Carries a heavy robot's turning column on its floor plate; 400 a year, oily hall. Datum: turning axis and floor, angles from ahead.

- Plate top at 25: eight M24 on radius 285 at ±33°, ±52°, ±128°, ±147°; 20 mm pins on radius 290 at 42.5°, 222.5°.
- Reducer at 185: pilot 150, twelve M16 on radius 140 from 0°, 12 mm pin at 15°. Cable tube, 110, in its centre.
- Loose ring 332/380 × 20, its tab to radius 266, turns at 174. Two 38 mm stop tubes root at radius 250, ±62°, height 180, square to the ±48° rays: 128 kN each, borne by a 44 mm collar on the face they root in.
- A dog sweeps radii 192–221 above 176; the column starts at 270.
- Rear: power connector (M5, 65 × 110), two M20 fittings, M8 earth, lid at 248. Gauge notch: radius 244, 154°, height 248. Reducer oil drains here.

Overturning moment: 35 kN m.

The piece must be stiff, hollow for cables and strong at two stop posts. Ductile iron, sand cast over one core, gives all that at 400 a year, and its toughness suits the crash load.

A conical neck joins the wide foot to the reducer's seat. Its wall is about 25 mm, so 35 kN m bends it with only about 14 MPa; stiffness rules. The 32 mm deck takes the reducer's screws from below, which the hollow leaves open.

Each stop tube has a reamed socket in a post behind it, 62 mm deep at its foot. A web ties the post to the neck, so the 128 kN doesn't bend it alone. Ribs stiffen the foot between the bolts.

The connector box is cast on at the rear, and a tunnel leads from it to the middle. A drilled way takes oil from the deck to a plug in the neck's side.

Outside faces have 2° draft. Machined faces get 4 mm of stock, the bolt seats 2 mm, and are reached from above, below and the sides.

The part in CadQuery (millimetres):

```python
"""Base."""

import math
import cadquery as cq

RANGES = {"A1": (-185, 185)}
OVERRUN = 2.5  # degrees from the end of a range to its stop
X = cq.Vector(1, 0, 0)
Z = cq.Vector(0, 0, 1)
DRAFT = 2  # degrees, on sand castings
SLOPE = math.tan(math.radians(DRAFT))
STOCK = 4  # on machined faces of castings
LEAD = 1
FACE_MILL, WINDOW_R = 50, 10  # the face mill leaves its radius in the corners of pads, the end mill in those of windows
PITCH = {5: 0.8, 6: 1, 8: 1.25, 12: 1.75, 20: 1.5}
EVERY_30 = range(0, 360, 30)
DOWEL_L = {12: 32, 10: 24, 6: 16}  # half of it is in the carrier
R1_GAP, R1_PILOT = 10, 150
R1_HUB_R, R1_HUB_ANGLES, R1_HUB_M = 140, EVERY_30, 16
R1_DOWEL, R1_DOWEL_R, R1_DOWEL_ANGLE = 12, 140, 15


def facing(point, out):
    """The plane through a point whose z looks along out."""
    across = Z if abs(out.x) > 0.9 else X
    return cq.Plane(cq.Vector(point), across - out * across.dot(out), out)


def ring(z, radius, angles):
    """Points on a bolt circle about the z axis."""
    return [cq.Vector(*polar(radius, a), z) for a in angles]


def polar(radius, angle):
    return radius * math.cos(math.radians(angle)), radius * math.sin(math.radians(angle))


def turned(profile):
    """A turned shape about the z axis, from (diameter, z) or (diameter, z, corner radius)."""
    corners = [cq.Vector(p[0] / 2, 0, p[1]) for p in profile]
    face = cq.Face.makeFromWires(cq.Wire.makePolygon(corners, close=True))
    for corner, p in zip(corners, profile):
        if len(p) > 2:
            nearest = min(face.Vertices(), key=lambda v: (v.Center() - corner).Length)
            face = face.fillet2D(p[2], [nearest])
    return cq.Solid.revolve(face, 360, cq.Vector(0, 0, 0), Z)


def soft_wire(corners, on, z=0):
    """A closed outline from (u, v, reach): each corner is rounded over that reach along its two sides."""
    spots = [on.toWorldCoords((u, v, z)) for u, v, _ in corners]
    ends, edges = [], []
    for k, (spot, corner) in enumerate(zip(spots, corners)):
        sides = [spots[j] - spot for j in (k - 1, (k + 1) % len(spots))]
        ends.append([spot + side.normalized() * min(corner[2], side.Length * 0.48) for side in sides])
    for k, (spot, (a, b)) in enumerate(zip(spots, ends)):
        edges.append(cq.Edge.makeBezier([a, a + (spot - a) * 0.55, b + (spot - b) * 0.55, b]))
        edges.append(cq.Edge.makeLine(b, ends[(k + 1) % len(spots)][0]))
    return cq.Wire.assembleEdges(edges)


def tapered(outline, z0, z1, on=cq.Plane.XY()):
    """A drafted prism that is widest at z0; outline(inset) gives its corners."""
    return cq.Solid.makeLoft([soft_wire(outline(abs(z - z0) * SLOPE), on, z) for z in (z0, z1)], True)


def oblong(u0, u1, v0, v1, reach, inset=0):
    u0, u1, v0, v1 = u0 + inset, u1 - inset, v0 + inset, v1 - inset
    return [(u0, v0, reach), (u1, v0, reach), (u1, v1, reach), (u0, v1, reach)]


class Cut:
    """A machined feature."""

    def __init__(self, kind, out, points, d, depth, rough=0):
        self.kind, self.out, self.points = kind, out, points
        self.d, self.depth, self.rough = d, depth, rough


def cutter(cut):
    """The solids that a machined feature takes away."""
    d, depth = cut.d, cut.depth
    if cut.kind in ("strip", "window"):
        a, b = map(cq.Vector, cut.points)
        on = cq.Plane((a + b) * 0.5, b - a, cut.out)
        height, corner = (depth, FACE_MILL / 2) if cut.kind == "strip" else (-depth, WINDOW_R)
        tool = cq.Workplane("XY").rect((b - a).Length, d).extrude(height).edges("|Z").fillet(corner)
        return [tool.val().moved(cq.Location(on))]
    if cut.kind in ("face", "rebate"):
        inner = cut.rough if cut.kind == "rebate" else 0
        profile = [(inner, 0), (d, 0), (d, depth), (inner, depth)]
    elif cut.kind == "bore":
        profile = [(0, -depth), (d, -depth), (d, -LEAD), (d + 2 * LEAD, 0), (0, 0)]
    elif cut.kind == "spot":
        profile = [(0, -depth), (d, -depth), (d, 0), (0, 0)]
    else:
        core, deep = pilot_hole(cut)
        step = [(core, -depth), (d, -depth)] if core < d else []
        profile = [(0, -deep - 0.3 * core), (core, -deep), *step, (d, 0), (0, 0)]
    tool = turned(profile)
    return [tool.moved(cq.Location(facing(p, cut.out))) for p in cut.points]


def pilot_hole(cut):
    """Diameter and depth of the drill that makes a hole, or goes ahead of its tap or reamer."""
    if cut.kind == "tap":
        pitch = cut.rough or PITCH[cut.d]
        return round(cut.d - pitch, 1), cut.depth + 3 * pitch
    return (cut.d - 0.3, cut.depth + 2) if cut.kind == "ream" else (cut.d, cut.depth)


def machine(part, cuts):
    """Takes the machined features from the part: faces, then seats, then holes."""
    for kinds in (("face", "strip", "rebate"), ("bore", "spot", "window"), ("drill", "ream", "tap")):
        tools = [tool for cut in cuts.values() if cut.kind in kinds for tool in cutter(cut)]
        part = part.newObject([part.val().cut(*tools)])
    return part


def clear(thread):
    """ISO 273 medium clearance hole."""
    return {3: 3.4, 4: 4.5, 5: 5.5, 6: 6.6, 8: 9, 10: 11, 12: 13.5, 16: 17.5, 20: 22, 24: 26}[thread]


def gauge_notch(point, out):
    """A drilled cone, in whose point a mastering cartridge's pin sinks deepest"""
    return Cut("drill", out, [cq.Vector(point) + out], 6, 1.2)


def oil_port(point, out, depth):
    """For a DIN 906 M12 x 1.5 taper plug, which seals in its thread and lies flush"""
    return Cut("tap", out, [point], 12, depth, 1.5)


PLATE_T = 25
FOOT_X, FOOT_Y, FOOT_CORNER, FOOT_TOP, BOLT_SEAT = 282, 268, 112, 58, 56
BASE_TOP, BASE_DECK = 185, 32
BASE_CONE = [(0, FOOT_TOP - 8), (516, FOOT_TOP - 8), (410, 118, 90), (384, BASE_TOP + STOCK), (0, BASE_TOP + STOCK)]
BASE_HOLLOW = [(0, -20), (444, -20), (448, PLATE_T - STOCK), (446, 50, 20), (364, 108, 60), (348, BASE_TOP - BASE_DECK - STOCK, 12), (100, BASE_TOP - BASE_DECK - STOCK), (95, 230), (0, 230)]
FOOT_ANGLES = [q + s * a for q in (0, 180) for s in (1, -1) for a in (33, 52)]
LOCATORS = ring(PLATE_T, 290, (42.5, 222.5))
JUNCTION_X, JUNCTION_W, JUNCTION_TOP, JUNCTION_WALL = (-348, -220), 256, 248, 13
JUNCTION_OUT = cq.Vector(-1, 0, SLOPE).normalized()
JUNCTION_SCREWS = [(x, y, JUNCTION_TOP) for x in (JUNCTION_X[0] + 19, JUNCTION_X[1] - 19) for y in (-110, 110)]
TUBE_D = 110
MOTOR_SOCKET, DATA_SOCKET, EARTH_STUD, AIR_INLET = [cq.Vector(JUNCTION_X[0] + (z - PLATE_T + STOCK) * SLOPE, y, z)
                                                    for y, z in ((45, 170), (-60, 190), (-70, 90), (45, 80))]
SOCKET_HOLES, SOCKET_WINDOW = (65, 110), (72, 90)  # Han 32 B bulkhead housing
DRAG_T = 20
DRAG_BORE = 332
DRAG_PLAY = 1
TAB_HALF = 10.5
DRAG_Z = BASE_TOP + R1_GAP - DRAG_T - DRAG_PLAY  # it runs in a rebate of the deck, under the pin ring
DOG_HALF = 4.5
DRAG_SWING = RANGES["A1"][1] + OVERRUN - 180 + DOG_HALF + TAB_HALF
CRUSH_D = 38
CRUSH_L = 126
CRUSH_TIP = 8
CRUSH_SOCKET = 10
CRUSH_R, CRUSH_LEAN = 242, 15  # the tube lies along the tangent that the tab reaches 15 degrees after it has struck
CRUSH_SEAT = cq.Vector(CRUSH_R, (CRUSH_TIP / 2 - CRUSH_R) * math.tan(math.radians(CRUSH_LEAN)), DRAG_Z + DRAG_T / 2) + cq.Vector(0, *polar(CRUSH_L, -DRAFT))
POST_R, POST_T, POST_CORNER, POST_TOP = (212, 272), 62, 28, 208
POSTS = [(s, cq.Plane.XY().rotated((0, 0, s * (DRAG_SWING + TAB_HALF + CRUSH_LEAN)))) for s in (1, -1)]
CRUSH_SEATS = [(on.toWorldCoords((CRUSH_R, s * CRUSH_SEAT.y, CRUSH_SEAT.z)), (on.yDir * -s + Z * SLOPE).normalized()) for s, on in POSTS]
A1_GAUGE_R, A1_NOTCH_ANGLE = 244, 154
DRAIN_OUT, DRAIN_Z, SUMP_R = cq.Vector(*polar(1, 225), 0), 164, 64
BASE_CUTS = {
    "sole": Cut("face", -Z, [(0, 0, PLATE_T)], 760, STOCK + 1),
    "underside of deck": Cut("face", -Z, [(0, 0, BASE_TOP - BASE_DECK)], 312, STOCK + 1),
    "locators": Cut("ream", -Z, LOCATORS, 20, 22),
    "deck": Cut("face", Z, [(0, 0, BASE_TOP)], 396, STOCK + 1),
    "drag ring track": Cut("rebate", Z, [(0, 0, DRAG_Z)], 400, BASE_TOP - DRAG_Z, DRAG_BORE - DRAG_PLAY),
    "junction rim": Cut("strip", Z, [(sum(JUNCTION_X) / 2 + 8, y, JUNCTION_TOP) for y in (-140, 140)], 150, STOCK + 1),
    "carrier pilot": Cut("bore", Z, [(0, 0, BASE_TOP)], R1_PILOT, 6),
    "guard tube seat": Cut("bore", Z, [(0, 0, BASE_TOP - 6)], TUBE_D, 20),
    "A1 hub screws": Cut("drill", Z, ring(BASE_TOP, R1_HUB_R, R1_HUB_ANGLES), clear(R1_HUB_M), BASE_DECK + 2),
    # The pilot centres a carrier and one diamond pin clocks it; the screws' friction takes the peak torque
    "A1 hub dowel": Cut("ream", Z, ring(BASE_TOP, R1_DOWEL_R, [R1_DOWEL_ANGLE]), R1_DOWEL, DOWEL_L[R1_DOWEL] / 2 + 1),
    "sump": Cut("drill", Z, [DRAIN_OUT * SUMP_R + Z * (BASE_TOP - 6)], 8, BASE_TOP - 4 - DRAIN_Z),
    "drain way": Cut("drill", DRAIN_OUT, [DRAIN_OUT * 199 + Z * DRAIN_Z], 10, 198 - SUMP_R),
    "drain": oil_port(DRAIN_OUT * 199 + Z * DRAIN_Z, DRAIN_OUT, 16),
    "A1 notch": gauge_notch((*polar(A1_GAUGE_R, A1_NOTCH_ANGLE), JUNCTION_TOP), Z),
    **{f"crush tube socket {k}": Cut("ream", out, [point], CRUSH_D, CRUSH_SOCKET + 1) for k, (point, out) in enumerate(CRUSH_SEATS, 1)},
    "bolt seats": Cut("spot", Z, ring(FOOT_TOP + 1, 285, FOOT_ANGLES), 48, FOOT_TOP + 1 - BOLT_SEAT),
    "foot bolts": Cut("drill", Z, ring(BOLT_SEAT, 285, FOOT_ANGLES), 25, 34),
    "lid screws": Cut("tap", Z, JUNCTION_SCREWS, 6, 14),
    "motor socket": Cut("window", -X, [MOTOR_SOCKET + cq.Vector(-2, s * SOCKET_WINDOW[1] / 2, 0) for s in (-1, 1)], SOCKET_WINDOW[0], 19),
    "socket screws": Cut("tap", JUNCTION_OUT, [facing(MOTOR_SOCKET, JUNCTION_OUT).toWorldCoords((u * SOCKET_HOLES[0] / 2, v * SOCKET_HOLES[1] / 2, 0)) for u in (-1, 1) for v in (-1, 1)], 5, 17),
    "data socket and air inlet": Cut("tap", JUNCTION_OUT, [DATA_SOCKET, AIR_INLET], 20, 26),
    "earth screw": Cut("tap", JUNCTION_OUT, [EARTH_STUD], 8, 30),
}


def base_body():
    sole, near = PLATE_T - STOCK, CRUSH_SEAT.y - (CRUSH_SEAT.z - FOOT_TOP + 2) * SLOPE

    def foot(inset):
        x, y, c = FOOT_X - inset, FOOT_Y - inset, FOOT_CORNER
        return [(u * s, v * s, 22) for s in (1, -1) for u, v in ((x, c - y), (x, y - c), (x - c, y), (c - x, y))]

    def junction(inset):
        return oblong(*JUNCTION_X, -JUNCTION_W / 2, JUNCTION_W / 2, 10, inset)

    def post(s, inset):
        inner, outer, far = POST_R[0] + inset, POST_R[1] - inset, near + POST_T - inset
        corner = POST_CORNER - 0.6 * inset
        return [(u, s * v, 3) for u, v in ((inner, near + inset), (outer, near + inset), (outer, far - corner), (outer - corner, far), (inner, far))[::s]]

    body = (
        cq.Workplane(obj=tapered(foot, sole, FOOT_TOP))
        .union(turned(BASE_CONE))
        .union(tapered(junction, sole, JUNCTION_TOP + STOCK))
        .union(tapered(lambda inset: oblong(-260, -150, -85, 85, 10, inset), FOOT_TOP - 4, 150))  # cable tunnel
    )
    for turn, across in ((90, 60), (90, -60), (270, 60), (270, -60), (0, 45), (0, -45)):  # ribs
        on = cq.Plane.XY().rotated((0, 0, turn))
        body = body.union(cq.Solid.makeLoft([soft_wire(oblong(150, tip, across - half, across + half, 7), on, z)
                                             for z, tip, half in ((FOOT_TOP - 2, 262, 16), (165, 194, 10))]))
    for turn in (90, 270):  # ledges between the side ribs
        on = cq.Plane.XY().rotated((0, 0, turn))
        for tip, top in ((244, 88), (213, 136)):
            body = body.union(tapered(lambda inset: oblong(160, tip, -60, 60, 4, inset), FOOT_TOP - 3, top, on))
    body = body.union(tapered(lambda inset: oblong(-245, -202, 86, 126, 6, inset), FOOT_TOP - 2, JUNCTION_TOP + STOCK))  # it carries the A1 notch
    for s, on in POSTS:
        body = body.union(tapered(lambda inset: post(s, inset), FOOT_TOP - 2, POST_TOP, on))
        body = body.union(tapered(lambda inset: oblong(130, POST_R[0] + 18, *sorted((s * near, s * (near + POST_T))), 3, inset + 2), FOOT_TOP - 3, DRAG_Z - STOCK, on))  # its web to the cone
    return body


def base_core():
    """The hollow, the junction box's room and the tunnel between them"""
    return (
        cq.Workplane(obj=turned(BASE_HOLLOW))
        .union(tapered(lambda inset: oblong(*JUNCTION_X, -JUNCTION_W / 2, JUNCTION_W / 2, 26, JUNCTION_WALL + inset), -20, JUNCTION_TOP + 40))
        .union(tapered(lambda inset: oblong(-280, -120, -62, 62, 10, inset), -20, 125))
    )


result = machine(base_body().cut(base_core()), BASE_CUTS)
```
